A thin round cup keeps leaves from winding round a spinning shaft. Below the shaft it is screwed to the arm plate's front edge; two supports must hold it higher up. Each machine has four such supports, 80 a year.

- The support stands on the arm plate's upper face, flush with the plate's front edge, 70 mm to one side of the shaft.
- The cup's back is a flat 2 mm sheet in the plane of that front edge. An M6 screw comes through it from the front, 112 mm above the plate.
- A bearing housing begins 13 mm behind the front edge.
- A stalk may push the cup backward with 200 N at the height of these screws, half of it on each support.
- Dust, wet leaves and vibration.

Only 13 mm separates the cup from the bearing housing, so the support has to be a flat upright. I use 10 mm S235 plate, which leaves 3 mm to the housing and gives the M6 screw 10 mm of thread without a separate nut.

A push of 100 N at the screw, 112 mm up, bends the foot with 11.2 Nm. The post is 24 mm wide. Its section modulus is 400 mm³, so the stress is 28 MPa.

The post is 124 mm tall, which leaves 12 mm from the thread's centre to the top and as much to either side. Its front face lies flush with the plate's edge, so the cup's sheet sits flat on both.

The blank is laser-cut and welded by its foot. A bead in front would hold the cup's sheet off, and a usual fillet behind would meet the bearing housing, 3 mm away. A square foot could be welded only at its two 10 mm sides, so I have a bevel of 4 mm at 45° ground along its front edge first. That seam is filled and dressed flush, each side gets a 4 mm fillet, and the back gets none. With 8 mm from the seam's middle to the foot's rear edge, 11.2 Nm pulls the seam with 1.4 kN, or 15 MPa on its 24 x 4 mm. The hole is drilled and tapped afterwards, in line with the cup's other screws. The arm plate's own M6 hole for the cup lies straight under the seam, with 2 mm of steel between, so I ask the plate's designer to have it drilled and tapped after the welding too.

CAD program (CadQuery, mm):

```python
"""Cup post. Its foot stands on the arm plate at y = 0, y runs up, and its front face lies at z = 5."""

import cadquery as cq

PLATE = 10
SLEEVE_Z = 600
SLEEVE_H = 40
SLEEVE_TOP = SLEEVE_Z + SLEEVE_H / 2
ARM_LOW = SLEEVE_TOP + 3
ARM_TOP = ARM_LOW + PLATE
CUP_SCREW_ZS = (ARM_LOW + PLATE / 2, 745)
FOOT_BEVEL = 4  # at 45 degrees, for a seam that is dressed flush with the front face

high = CUP_SCREW_ZS[1] - ARM_TOP

post = (
    cq.Workplane("XY")
    .moveTo(0, (high + 12) / 2)
    .rect(24, high + 12)
    .moveTo(0, high)
    .circle(6 / 2)
    .extrude(PLATE / 2, both=True)
    .faces("<Y")
    .edges(">Z")
    .chamfer(FOOT_BEVEL)  # the foot's front edge
)

result = post
```
